This bracket holds a TT gearmotor and the outboard bearing of a conveyor's drive axle, and covers the pinion from above, since students' fingers will be near. It sits on a flat side plate. Positions are from the axle (along, up), depths from the plate.

- Plate screws, 3 mm tapping, from behind: 14/−21.5, 62/−17.5, 62/+3.5.
- Bearing 695 (5 x 13 x 4), inner face at depth 10.
- Axle gear: 42 mm across, to depth 9.4.
- Motor shaft at 35.2/−7.5. Pinion 40 mm across to depth 7.8, its 10.5 mm hub to 14.7.
- Motor face at depth 15.2; holes 20.5 mm beyond the shaft, 17.5 apart, for 2.9 mm tapping screws; a 4 mm peg 11 mm beyond the shaft.

The plate's top edge is 17 mm above the axle. Loads are 5 N at the bearing and 3 N at the teeth. We build 50 a year.

The gears run true only if bearing and motor share one piece, so a single face 5.2 mm thick carries both at 36 mm centres. That thickness is the 4 mm bearing seat plus a 1.2 mm shoulder, and it spans depths 10 to 15.2, which clears the axle gear by 0.6 mm.

It is printed in PETG with the outer face down, so the walls and the screw post rise from it. The bearing seat opens upward and is bored after printing.

Toward the plate, a wall over the pinion and another beside it form the hood. The upper one is cut back to a 42 mm circle, 1 mm clear of the teeth, and the hood's top is level with the plate's. Its outer top edge slopes at 45°, which prints without support. The pinion's hub passes a 12 mm hole. The plate screws get pilots 8.5 mm deep, and the motor's screws thread straight into the face.

The part in CadQuery (millimetres):

```python
"""Motor mount. Carries the gearmotor and the drive axle's far bearing, and hoods the pinion.

x runs along the plate, y points down and z is the depth from the plate; the axle is at x = 16, y = -35.5.
"""

from math import asin, cos, degrees, radians
import cadquery as cq

M3_PILOT = 2.5
BEARING_D = 13
BEARING_W = 4
BEARING_RELIEF = 9
BEARING_PRESS = 0.06
WALL_TOP = 52.5
DRIVE_X = 16
AXLE_Z = 35.5
MODULE = 2
TEETH = 18
MOTOR_Z = 28
MESH = degrees(asin((MOTOR_Z - AXLE_Z) / (MODULE * TEETH)))
MOTOR_X = DRIVE_X + MODULE * TEETH * cos(radians(MESH))
MOUNT_IN, MOUNT_OUT = 10, 15.2
MOUNT_SCREWS = [(30, 14), (78, 18), (78, 39)]
MOTOR_HOLES, MOTOR_PEG = [(20.5, -8.75), (20.5, 8.75)], 11


def plus(a, b):
    return tuple(p + q for p, q in zip(a, b))


def outline(z0, z1, *corners):
    """A plate from z0 to z1 through (x, y) or (x, y, corner radius)."""
    body = cq.Workplane(origin=(0, 0, z0)).polyline([c[:2] for c in corners]).close().extrude(z1 - z0)
    for x, y, *radius in corners:
        if radius:
            corner = cq.selectors.NearestToPointSelector((x, y, (z0 + z1) / 2))
            body = body.edges("|Z").edges(corner).fillet(radius[0])
    return body


def rounds(d, z0, z1, *points):
    return cq.Workplane(origin=(0, 0, z0)).pushPoints(points).circle(d / 2).extrude(z1 - z0)


def bearing_seat(at, z):
    """A seat for a 695 bearing that opens toward -z, with its lead-in and a relief for the inner ring."""
    shoulder = z + BEARING_W
    lead_in = cq.Solid.makeCone(BEARING_D / 2 + 0.4, BEARING_D / 2 - 0.4, 0.8, pnt=cq.Vector(*at, z))
    # two crossed steps, for bridging the shoulder of a seat printed open side down; this one prints open side up and does not need them
    slot = (
        cq.Workplane(origin=(*at, shoulder))
        .rect(2 * BEARING_D, BEARING_RELIEF)
        .extrude(0.2)
        .intersect(rounds(BEARING_D - BEARING_PRESS, shoulder, shoulder + 0.2, at))
    )
    square = cq.Workplane(origin=(*at, shoulder)).rect(BEARING_RELIEF, BEARING_RELIEF).extrude(0.4)
    return [
        rounds(BEARING_D - BEARING_PRESS, z, shoulder, at),
        cq.Workplane(obj=lead_in),
        rounds(BEARING_RELIEF, z, shoulder + 1.2, at),
        slot,
        square,
    ]


axle, motor, clear = (DRIVE_X, -AXLE_Z), (MOTOR_X, -MOTOR_Z), MODULE * (TEETH + 2) + 2
screws, motor_screws = [(x, -z) for x, z in MOUNT_SCREWS], [plus(motor, h) for h in MOTOR_HOLES]

plate = outline(
    MOUNT_IN, MOUNT_OUT,
    (6, -45, 9), (37, -45), (37, -WALL_TOP), (69, -WALL_TOP), (73, -48), (73, -45), (83, -45, 3),
    (83, -13, 3), (45, -13), (36, -9.2), (25, -9.2, 4), (25, -21), (6, -28, 6),
)
wall = (
    outline(
        0, MOUNT_IN,
        (37, -44), (37, -WALL_TOP), (69, -WALL_TOP), (73, -48), (73, -45), (83, -45, 3),
        (83, -13, 3), (74, -13), (74, -40), (62, -44),
    )
    .cut(rounds(clear, 0, MOUNT_IN, motor))
    .cut(rounds(4.4, 0, MOUNT_IN, *motor_screws))
)
bevel = (
    cq.Workplane("YZ")
    .polyline([(-45, MOUNT_OUT), (-WALL_TOP, MOUNT_OUT), (-WALL_TOP, MOUNT_OUT - WALL_TOP + 45)])
    .close()
    .extrude(83)
)

mount = plate.union(wall).union(rounds(8, 0, MOUNT_IN, screws[0])).cut(bevel)
for tool in bearing_seat(axle, MOUNT_IN):
    mount = mount.cut(tool)

result = (
    mount
    .cut(rounds(12, MOUNT_IN, MOUNT_OUT, motor))
    .cut(rounds(4.4, MOUNT_IN, MOUNT_OUT, plus(motor, (MOTOR_PEG, 0))))
    .cut(rounds(M3_PILOT, MOUNT_IN, MOUNT_OUT, *motor_screws))
    .cut(rounds(M3_PILOT, 0, 8.5, *screws))
)
```
